A petrol engine of 39 kg and a generator of 7 kg stand side by side on this support, above a mower deck, with their belt running beneath them. From the crankshaft's axis, x left and y rearward: the engine has a 100 mm pilot and four M10 screws at x and y ±90; the generator's centre is at x = -249.5, with four M8 screws on a 110 mm square and a 25 mm shaft, and must move 12 mm outward and 14 mm inward to fit and tighten the belt. An M8 draw screw pulls it outward along x, 21 mm above the engine's seat. The deck lies 52 mm below that seat and offers M10 holes at x = -300, -80 and 150, y = ±176. Pulleys and screw heads hang 42 mm below the seat. Expect 3 g shocks, vibration and wet grass; 300 a year.

The belt needs an open tunnel, so I fold a hat section from one 4 mm S235 blank. It is 300 mm wide over its walls and 535 mm long, and leaves nearly 10 mm under the lowest screw head. Outward feet reach ±195 mm and take the six deck bolts clear of the bends.

At 3 g the engine puts 570 N on each pair of screws, 60 mm inside a wall: 34 N m. Counting only 200 mm of plate beside the pilot hole, that is 64 MPa.

The pilot hole is 100.5 mm and centres the engine. The generator gets four 9 mm slots and a 44 mm slot for its shaft, all with 26 mm of travel. A 50 mm wide tab, folded up at the generator's end, holds the draw screw, so the adjuster needs no welded bracket. Laser cutting places every hole in one setting, and powder coat protects the part.

The model, in CadQuery:

```python
"""Engine bridge."""

import cadquery as cq

CLEAR = {3: 3.4, 5: 5.5, 6: 6.6, 8: 9, 10: 11, 12: 13, 14: 16}  # clearance holes
DECK_T = 4
BRIDGE_HEIGHT = 52
BRIDGE_HALF = 150
BRIDGE_FOOT = 195
BRIDGE_FROM = -345
BRIDGE_TO = 190
BRIDGE_BOLTS = [(x, y) for x in (-300, -80, 150) for y in (-176, 176)]
ENGINE_BOLTS = 180
ENGINE_PILOT = 100
GENERATOR_X = -249.5
GENERATOR_BOLTS = 110
DRAW_X = -358
DRAW_Z = 21
BEND = 5  # inside radius of the folds


def fold_edges(body, levels):
    """The lengthwise edges at the folds of the hat, at the given heights."""
    return body.edges("|X").filter(
        lambda e: abs(e.Center().y) < BRIDGE_HALF + 1 and round(e.Center().z) in levels
    )


low = DECK_T - BRIDGE_HEIGHT
inner = BRIDGE_HALF - DECK_T
hat = [
    (BRIDGE_FOOT, low),
    (BRIDGE_HALF, low),
    (BRIDGE_HALF, 0),
    (-BRIDGE_HALF, 0),
    (-BRIDGE_HALF, low),
    (-BRIDGE_FOOT, low),
    (-BRIDGE_FOOT, -BRIDGE_HEIGHT),
    (-inner, -BRIDGE_HEIGHT),
    (-inner, -DECK_T),
    (inner, -DECK_T),
    (inner, -BRIDGE_HEIGHT),
    (BRIDGE_FOOT, -BRIDGE_HEIGHT),
]
bridge = (
    cq.Workplane("YZ", origin=(BRIDGE_FROM, 0, 0))
    .polyline(hat)
    .close()
    .extrude(BRIDGE_TO - BRIDGE_FROM)
)
bridge = fold_edges(bridge, (low, -DECK_T)).fillet(BEND)
bridge = fold_edges(bridge, (-BRIDGE_HEIGHT, 0)).fillet(BEND + DECK_T)

# upturned draw plate at the end of the deck
draw_plate = (
    cq.Workplane("XZ")
    .polyline([
        (DRAW_X, DRAW_Z + 13),
        (DRAW_X, -DECK_T),
        (BRIDGE_FROM, -DECK_T),
        (BRIDGE_FROM, 0),
        (DRAW_X + DECK_T, 0),
        (DRAW_X + DECK_T, DRAW_Z + 13),
    ])
    .close()
    .extrude(25, both=True)
    .edges("|Y")
    .edges(cq.selectors.NearestToPointSelector((DRAW_X + DECK_T, 0, 0)))
    .fillet(BEND)
    .edges("|Y and <X and <Z")
    .fillet(BEND + DECK_T)
)
draw_hole = (
    cq.Workplane("YZ", origin=(DRAW_X, 0, DRAW_Z))
    .circle(CLEAR[8] / 2)
    .extrude(DECK_T)
)
bridge = bridge.union(draw_plate).cut(draw_hole)

engine_pilot = cq.Workplane("XY").circle((ENGINE_PILOT + 0.5) / 2).extrude(-DECK_T)
engine_holes = (
    cq.Workplane("XY")
    .rarray(ENGINE_BOLTS, ENGINE_BOLTS, 2, 2)
    .circle(CLEAR[10] / 2)
    .extrude(-DECK_T)
)
foot_holes = (
    cq.Workplane("XY", origin=(0, 0, low))
    .pushPoints(BRIDGE_BOLTS)
    .circle(CLEAR[10] / 2)
    .extrude(-DECK_T)
)
bridge = bridge.cut(engine_pilot).cut(engine_holes).cut(foot_holes)

# slots that set the belt
generator = cq.Workplane("XY", origin=(GENERATOR_X + 1, 0, 0))
shaft_slot = generator.slot2D(26 + 2 * 22, 2 * 22).extrude(-DECK_T)
bolt_slots = (
    cq.Workplane("XY", origin=(GENERATOR_X + 1, 0, 0))
    .rarray(GENERATOR_BOLTS, GENERATOR_BOLTS, 2, 2)
    .slot2D(26 + CLEAR[8], CLEAR[8])
    .extrude(-DECK_T)
)
bridge = bridge.cut(shaft_slot).cut(bolt_slots)

result = bridge
```
